This part carries two wheel gearmotors under a driving robot. One design serves the fixed front axle and the rocking rear one; we need 40 a year.

Datum: middle of its top face, 193 mm above the floor; x is the driving direction.
- Gearmotors: axes along y, 91.5 mm down; flanges face outward at y = ±212. Pilot 50, four M6 on a 70 circle at 45°, case 80 square and 175 long.
- Wheels begin at y = ±228; their middles are at ±269.
- M8 supports on top at (±26, ±165), stops at (0, ±120); at the rear, 2 kN plungers press at (0, ±155).
- Rear pivot along x, 37 mm down, in two flanged bushes 23 mm outside and 11.5 long. Its ribs stand at x = ±70; bush flanges are 1.5 thick.

A wheel carries up to 1.5 kN while the robot stands, or 0.8 kN with 240 N sideways at the floor while it drives.

Everything hangs below one flat face, so a single folded sheet can do it: laser-cut, bent down on four sides, drilled in a jig and powder coated. A weldment would need more pieces and would pull the motor faces out of line.

The long sides, 60 mm deep, make a channel 136 mm wide and hold the pivot bushes. The 23 mm eyes start 5.5 mm below the bend and leave 11.5 mm of steel under them. The ends fold down 136 mm, just past the motor's case.

Those end flaps work hardest. A wheel's 1.5 kN acts 53 mm outside the flap's middle, which makes 80 N m. At the upper motor screws about 73 mm of its width is left, 8 thick, so it sees 102 MPa. S355 yields at more than three times that.

The front beam gets the pivot eyes too, though it doesn't use them; one blank and one jig then serve both.

CAD program (build123d, mm):

```python
"""Axle beam. A channel whose ends fold down to carry two gearmotors."""

from collections import namedtuple
from math import radians, tan
from build123d import *

CLEAR = {3: 3.4, 4: 4.5, 5: 5.5, 6: 6.6, 8: 9, 10: 11}  # ISO 273 medium
DRILL_POINT = 118
X = Vector(1, 0, 0)
Z = Vector(0, 0, 1)
BOTH = (1, -1)


def grid(xs, ys, z):
    return [Vector(x, y, z) for x in xs for y in ys]


PLATFORM_Z = 230
CHASSIS_T = 8
UNDER = PLATFORM_Z - CHASSIS_T
WHEEL_D = 203
BEAM_T, BEAM_R, BEAM_X, BEAM_Y, BEAM_SIDE, BEAM_END = 8, 12, 68, 220, 60, 136
AXLE_POST = (40, 29)
STOP_Y = 120
BEAM_Z = UNDER - AXLE_POST[1]
AXLE_BOLTS, STOP_BOLTS = grid((-26, 26), (-165, 165), 0), grid((0,), (-STOP_Y, STOP_Y), 0)
PIVOT_Z = 156
PIVOT_BUSH = (23, 11.5, 30, 1.5)
MOTOR_PILOT = 50
MOTOR_PCD = 70
Bore = namedtuple("Bore", "kind at along d depth pitch through")


def drilled(places, along, d, depth, kind="drill", through=True):
    return [Bore(kind, Vector(at), along, d, depth, 0, through) for at in places]


def reamed(places, along, d, depth, through=False):
    return drilled(places, along, d, depth, "ream", through)


def pilot(hole):
    """Diameter and full depth of the drill that opens a hole."""
    if hole.kind == "tap":
        return round(hole.d - hole.pitch + 0.01, 1), hole.depth + 3 * hole.pitch
    if hole.kind == "ream":
        return hole.d - 0.2, hole.depth + 0.5
    return hole.d, hole.depth


def cut_holes(holes):
    cutters = []
    for hole in holes:
        outline = [(0, 0), (hole.d / 2, 0), (hole.d / 2, hole.depth)]
        if hole.through or hole.kind == "flat":
            outline.append((0, hole.depth))
        else:
            d, depth = pilot(hole)
            outline += [(d / 2, hole.depth), (d / 2, depth)] * (d < hole.d) + [(0, depth + d / 2 / tan(radians(DRILL_POINT / 2)))]
        cutter = Solid.revolve(Face(Wire.make_polygon([(r, 0, z) for r, z in outline])), 360, Axis.Z)
        cutters.append(Plane(hole.at, z_dir=hole.along) * cutter)
    add(cutters, mode=Mode.SUBTRACT)


def folded(plane, corners, t, r):
    """The section of a sheet that is bent along these corners of its middle line."""
    with BuildSketch(plane) as section:
        with BuildLine():
            FilletPolyline(*corners, radius=r + t / 2)
        trace(line_width=t)
    return section.sketch


def beam_holes():
    eyes = [hole for side in BOTH for hole in reamed([(side * BEAM_X, 0, PIVOT_Z - BEAM_Z)], -X * side, PIVOT_BUSH[0], BEAM_T, True)]
    return drilled(AXLE_BOLTS + STOP_BOLTS, -Z, CLEAR[8], BEAM_T) + eyes


flat, mid, axle = BEAM_T + BEAM_R, BEAM_T / 2, WHEEL_D / 2 - BEAM_Z
with BuildPart() as beam:
    for plane, half, deep, wide in ((Plane.XZ, BEAM_X, BEAM_SIDE, BEAM_Y), (Plane.YZ, BEAM_Y, BEAM_END, BEAM_X)):
        extrude(folded(plane, [(mid - half, -deep), (mid - half, -mid), (half - mid, -mid), (half - mid, -deep)], BEAM_T, BEAM_R), wide - flat, both=True)
    with BuildSketch(Plane.XZ):
        with Locations((0, axle)):
            Circle(MOTOR_PILOT / 2 + 0.2)
            with PolarLocations(MOTOR_PCD / 2, 4, 45):
                Circle(CLEAR[6] / 2)
    extrude(amount=BEAM_Y, both=True, mode=Mode.SUBTRACT)
    cut_holes(beam_holes())

result = beam.part
```
